- Closes the back of a 52 kg television that two people lift by it: 255 N a side.
- Datum: x from centre, y back from the joint with the front cabinet, z up from the table, in mm.
- Cabinet: outline 732 wide, z 26 to 588, with a rebate 3 deep, 2 in from the edge. Under it a plinth 590 wide reaches down to z 6. Screw bosses end 32 ahead of the joint at x ±353, z 80, 135, 190, 460, 510, and x ±120, z 573. Its floor runs back to y 282, narrowing from 570 to 376 wide.
- Tube with its coil: 608 x 470 as far as y 31, tapering to 150 x 150 at y 204, centre z 327.
- Tube's neck board: 110 x 100, centre z 327, ends at y 392.
- Chassis: tray x ±206, y 146 to 424; webs under it down to z 15.6, parts on it up to z 189.
- Speaker panels: 3 thick, x ±310 to ±313, z 239 to 415, rear edge y 226; need steadying. Horns outside them reach x ±337 at the joint and ±332 at y 177.
- Socket panel: sockets within x ±178, z 50 to 97; screw bosses x ±190, z 53 and 100, ending at y 429.
- 225 W of heat inside, room at 35 °C; live parts out of a finger's reach.
- 60,000 a year.

Heat, lifting and live parts all meet in this one shell. I mould it in flame-retardant ABS and leave it unpainted. The wall is 4.1 mm, my estimate of the least that fills from a single sprue in the back.

Three tapering hoods follow the tube and the chassis, and the taper lets the shell leave its tool. Slides form the side vents: 35 low and 7 high slots a side, 3.4 mm wide, too narrow for a finger. Fifty slots in the floor let air in, and 52 in the back let it out above the neck. One more slide, from below, forms the floor's slots and the feet.

The upper hand recesses start 27 mm behind the joint. There they are 25 mm deep and 20 mm high, and they grow taller to the rear.

The cabinet's bosses end 32 mm ahead of the joint, so the screws sit at the bottom of wells that reach in to them. Forked ribs inside take the speaker panels' rear edges. An opening of 360 x 68 mm clears the sockets, and two ring feet carry the rear.

The part in CadQuery (millimetres):

```python
"""Rear cover. Here y counts from 58 mm ahead of the joint with the front cabinet, so the joint lies at y = SEAM; x and z are as in the brief."""

import math
import cadquery as cq

WIDTH, HEIGHT, BODY_Z, CORNER = 732, 588, 26, 6
SEAM = 58
DRAFT = 1
SCREEN_Z = 327
PLINTH_X = 295
PLINTH_Z = 6
TONGUE_X = 190
TONGUE_END = 340
KEEL_X = 274
KEEL_END = 175
TONGUE = [(SEAM, KEEL_X + 11), (KEEL_END + 4, KEEL_X + 9), (KEEL_END + 50, TONGUE_X), (TONGUE_END, TONGUE_X - 2)]  # y, half width
BOSS_END = 26
SIDE_SCREWS = [(x, z) for x in (-353, 353) for z in (80, 135, 190, 460, 510)]
TOP_SCREWS = [(-120, 573), (120, 573)]
FASCIA_Z = 46.5
RIM_BACK = 68
BACK, COVER_WALL = 491, 4.1  # the thinnest wall that fills from one sprue
SHOULDER = (344.5, 336), [(50, 81), (338, 156), (338, 454), (50, 588)], 110, 12
SKIRT = (PLINTH_X, 288), [(50, PLINTH_Z), (304, 8.7), (400, 60), (400, 160), (50, 175)], 25, 6
HUMP = (286, 228), [(50, 7), (BACK, 11.5), (BACK, 470), (50, 588)], 30, 12
GRIPS = [([(85, 318, 422, 442), (150, 317.4, 421.4, 444), (312, 316, 420, 472)], 1),  # rows of y, floor's x, from z, to z; and the sill's fall
         ([(90, 339.8, 143, 154), (260, 338.1, 141, 158)], 12)]
VENT_PITCH, VENT_W, VENT_Y, VENT_X = 6.7, 3.4, 135, 345
LOW_VENTS, HIGH_VENTS = [(172 + VENT_PITCH * k, 278) for k in range(35)], [(510 - VENT_PITCH * k, min(186 + 14 * k, 256)) for k in range(7)]  # z, rear end
BACK_VENTS_Z = 410
REAR_FEET = [(-170, 410), (170, 410)]
TERMINAL_Z = 75
REAR_SCREWS = [(x, TERMINAL_Z + z) for x in (-190, 190) for z in (-22, 25)]
BAFFLE_X = 313
BAFFLE_T = 3
BAFFLE_END = 284
FORK_Z = 84.5


def across(y):
    """The upright plane at y: sketches are in x and z, and extrude to the front."""
    return cq.Workplane("XZ", origin=(0, y, 0))


def outline(plane, points, grow):
    """A closed polygon on the plane, with its sides moved outward."""
    polygon = plane.polyline(points).close()
    return polygon.offset2D(grow, "intersection") if grow else polygon


def rim(inset):
    """The body's round-cornered outline in x and z, moved inward."""
    return (
        cq.Sketch()
        .push([(0, (BODY_Z + HEIGHT) / 2)])
        .rect(WIDTH - 2 * inset, HEIGHT - BODY_Z - 2 * inset)
        .reset()
        .vertices()
        .fillet(CORNER - inset)
    )


def pegs(plane, places, d, length, taper=0.5):
    """Drafted round bosses or core pins, d across at the plane."""
    return plane.pushPoints(places).circle(d / 2).extrude(length, taper=taper)


def foot(place, height):
    """A ring foot that rises from the table into a floor."""
    return pegs(cq.Workplane(), [place], 24, height, -2).cut(pegs(cq.Workplane(), [place], 19.5, height, 2))


def cowl(halves, side, corner, edge, inset):
    """A tapering hood: its plan and its side outline cut each other."""
    front, back = side[0][0], max(y for y, z in side)
    plan = [(-halves[0], front), (halves[0], front), (halves[1], back), (-halves[1], back)]
    profile = [(y + 0.5 * (y == back), z) for y, z in side]
    return (
        outline(cq.Workplane(), plan, -inset)
        .extrude(HEIGHT + 10)
        .edges("|Z and >Y")
        .fillet(corner - inset)
        .intersect(outline(cq.Workplane("YZ"), profile, -inset).extrude(WIDTH, both=True))
        .cut(cq.Workplane(origin=(0, SEAM - 50, HEIGHT / 2)).box(2 * WIDTH, 100, 2 * HEIGHT))
        .faces()
        .filter(lambda f: abs(f.normalAt().z) > 0.7)  # roof and floor
        .edges()
        .filter(lambda e: e.Center().y > SEAM + 1)
        .fillet(edge - inset)
    )


def cover_form(inset):
    """The rear cover as a solid block; with an inset, the room in it."""
    form = cowl(*SHOULDER, inset)
    for rows, fall in GRIPS:
        sections = [
            outline(
                across(y - inset * (y == rows[0][0])),
                [(x, low), (360, low - fall), (360, high), (x, high)],
                inset,
            ).val()
            for y, x, low, high in rows
        ]
        grip = cq.Workplane(obj=cq.Solid.makeLoft(sections, True))
        form = form.cut(grip).cut(grip.mirror("YZ"))
    # pockets for the two top screws
    pockets = (
        across(RIM_BACK - inset)
        .pushPoints([(x, z + 20) for x, z in TOP_SCREWS])
        .slot2D(51 + 2 * inset, 11 + 2 * inset, 90)
        .extrude(-85, taper=-DRAFT)
    )
    return (
        form.union(cowl(*SKIRT, inset))
        .union(cowl(*HUMP, inset))
        .union(across(SEAM).placeSketch(rim(inset)).extrude(SEAM - RIM_BACK + inset, taper=DRAFT))
        .cut(pockets)
    )


def floor_notch():
    """Room in the cover for the cabinet's floor."""
    edge = [(half + 1, y + (y > SEAM)) for y, half in TONGUE]
    return cq.Workplane().polyline(edge + [(-x, y) for x, y in edge[::-1]]).close().extrude(30, both=True)


vents = cq.Workplane("YZ", origin=(VENT_X, 0, 0))
for z, end in LOW_VENTS + HIGH_VENTS:
    vents = vents.moveTo((VENT_Y + end) / 2, z).rect(end - VENT_Y, VENT_W)
vents = vents.extrude(-35, taper=0.7)
# a tie behind the louvres
vents = vents.cut(
    cq.Workplane().polyline([(330, 193), (338.4, 194), (338.2, 200), (330, 201)]).close().extrude(HEIGHT)
)
# air inlets under the chassis
inlets = (
    cq.Workplane(origin=(0, REAR_FEET[0][1], 0))
    .rarray(12, 60, 25, 2)
    .rect(VENT_W + 0.4, 48)
    .extrude(20, taper=DRAFT)
)
# outlets over the tube's neck
outlets = (
    cq.Workplane("XZ", origin=(0, BACK, BACK_VENTS_Z))
    .rarray(10, 46, 26, 2)
    .rect(VENT_W, 38)
    .extrude(COVER_WALL, taper=DRAFT)
)

# forks steady the speakers' rear edges
fork_growth = 2 * 45 * math.tan(math.radians(0.5))
forks = (
    across(BAFFLE_END - 12 + 45)
    .pushPoints([(BAFFLE_X + 6, SCREEN_Z - FORK_Z), (BAFFLE_X + 6, SCREEN_Z + FORK_Z)])
    .rect(38 + fork_growth, 2 + fork_growth)
    .extrude(45, taper=0.5)
    .cut(
        cq.Workplane(origin=(BAFFLE_X - BAFFLE_T / 2, BAFFLE_END, 0))
        .polyline([(-7.5, -12), (7.5, -12), (1.8, -2.5), (1.7, 1), (-1.7, 1), (-1.8, -2.5)])
        .close()
        .extrude(HEIGHT)
    )
)

lip = (
    across(SEAM)
    .placeSketch(rim(2.2))
    .extrude(2.7)
    .cut(across(SEAM).placeSketch(rim(COVER_WALL)).extrude(2.7))
    .cut(cq.Workplane(origin=(0, SEAM, FASCIA_Z / 2)).box(2 * PLINTH_X, 20, FASCIA_Z))
)

screws = SIDE_SCREWS + TOP_SCREWS
cover = (
    cover_form(0)
    .cut(cover_form(COVER_WALL).cut(forks).cut(forks.mirror("YZ")))
    .union(lip)
    .cut(floor_notch())
    .union(pegs(across(RIM_BACK - 1), screws, 14.6, RIM_BACK - 1 - BOSS_END, DRAFT))  # screw wells
    .cut(pegs(across(RIM_BACK), screws, 10, RIM_BACK - BOSS_END - 3, DRAFT))
)
for place in REAR_FEET:
    cover = cover.union(foot(place, 12))

# opening for the terminal panel
terminal_opening = (
    cq.Workplane("XZ", origin=(0, BACK, TERMINAL_Z))
    .placeSketch(cq.Sketch().rect(360, 68).vertices().fillet(5))
    .extrude(COVER_WALL, taper=DRAFT)
)
cover = (
    cover.cut(pegs(across(BOSS_END + 3), screws, 5, COVER_WALL, DRAFT))
    .cut(pegs(across(BACK), REAR_SCREWS, 5, COVER_WALL, DRAFT))
    .cut(terminal_opening)
    .cut(vents)
    .cut(vents.mirror("YZ"))
    .cut(inlets)
    .cut(outlets)
)

result = cover
```
